Inside the sheet-steel head of a scale hangs a small lever that reduces the pull on the beam. This part is its fixed fulcrum support.

Datum: the lever's fulcrum edge, pointing down.
- The edge belongs to a 6 mm square pivot, 32 mm long, standing on its corner. It is pressed through a lever 17 mm wide, whose top is 17 mm above the datum.
- The head's underside, 1.5 mm steel, is 26.5 mm above the datum. The part is fixed there permanently.
- The lever, complete with pivots, is fitted later: it comes up from below, moves sideways to the right and drops into place.
- Load: 64 N down at full capacity, plus a few newtons of dead weight.
- The lever rocks a fraction of a degree and must do so for 250,000 weighings.
- Room: 31 mm to the front and to the rear.
- Yearly need: 4,000.

The lever arrives with its pivot in, so the seats have to be open hooks, facing left to meet it. An 8.8 mm mouth passes the pivot's 8.5 mm diagonal, and the pivot drops behind a 2.5 mm lip.

A U of 2 mm DC01 sheet hangs from the head by its bridge, with 20 mm between the legs: 1.5 mm each side of the lever. The bridge clears the lever's top by 7.5 mm, enough to lift it over the lip.

Strength doesn't govern. The 5.25 mm spine beside each mouth sees about 32 MPa at 64 N.

The blank is laser cut and formed in a press. Both V seats, 110 degrees wide, are shaved in one pass so that the edge bears on both legs. Hardening is kept to the seats, so that the bridge can still be spot welded to the head.

The part in CadQuery (millimetres):

```python
"""Shelf yoke, drawn upside down: z = 0 is the bridge's face against the head, +z points down and +y to the left. The fulcrum edge lies at y = 0, z = 26.5."""

from math import radians, sin, tan
import cadquery as cq

VEE = 110
VEE_ROOT = 1
EYE_W = 11.5
LIP, MOUTH, HOOK_FRONT, HOOK_SPINE, HOOK_FOOT = 2.5, 8.8, 6.5, 14, 6  # an open hook goes on after its pivot is pressed in
LINK_T = 2
WIDE = 20
HEAD_T = 1.5
HEAD_TOP = 1388
SHELF_Z = 1360


def outline(*corners):
    """A face through corners (x, y) or (x, y, radius)."""
    points = [corner[:2] for corner in corners]
    sketch = cq.Sketch().polygon(points + points[:1])
    for x, y, *radius in corners:
        if radius:
            sketch = sketch.reset().vertices(cq.selectors.NearestToPointSelector((x, y, 0))).fillet(radius[0])
    return sketch.reset()


def vee(height, stock=0, radius=VEE_ROOT):
    """The corner of a V seat, whose round root lies on the origin, and the point of its flank at that height; stock is left for shaving."""
    half = radians(VEE / 2)
    apex = stock - radius * (1 / sin(half) - 1)
    return (0, apex, radius), ((height - apex) * tan(half), height, 1)


def hook(stock=0):
    """The corners of an eye that is open toward +x: the pivot comes in over the lip and drops into the V."""
    root, lip = vee(LIP, stock)
    back = (-EYE_W / 2, root[1] + EYE_W / 2 / tan(radians(VEE / 2)), 1)
    return [root, lip, (HOOK_FRONT + 5, LIP), (HOOK_FRONT + 5, LIP + MOUTH), (-EYE_W / 2, LIP + MOUTH, 4), back]


def hung(seat, opening):
    """The opening turned over, so that its V lies at the far end of a leg."""
    return outline(*[(x, seat - y, *radius) for x, y, *radius in opening])


SHELF_SEAT = HEAD_TOP - HEAD_T - SHELF_Z
stock = 0
inside = WIDE

t, x = LINK_T, inside / 2
top = SHELF_SEAT + HOOK_FOOT - 1

# side view of a leg with a hook at its end
side = (
    cq.Workplane("YZ")
    .placeSketch(outline((-HOOK_SPINE + 3, 0), (HOOK_FRONT, 0), (HOOK_FRONT, top, 4), (-HOOK_SPINE + 3, top, 7)))
    .extrude(inside + t, both=True)
)
opening = cq.Workplane("YZ").placeSketch(hung(SHELF_SEAT, hook(stock))).extrude(inside + 2 * t, both=True)

# the bent strip; its bends have the inside radius t
strip = (
    cq.Workplane("XZ")
    .placeSketch(
        outline(
            (-x - t, 0, 2 * t),
            (x + t, 0, 2 * t),
            (x + t, top + 1),
            (x, top + 1),
            (x, t, t),
            (-x, t, t),
            (-x, top + 1),
            (-x - t, top + 1),
        )
    )
    .extrude(HOOK_SPINE + HOOK_FRONT, both=True)
)

result = strip.intersect(side.cut(opening))
```
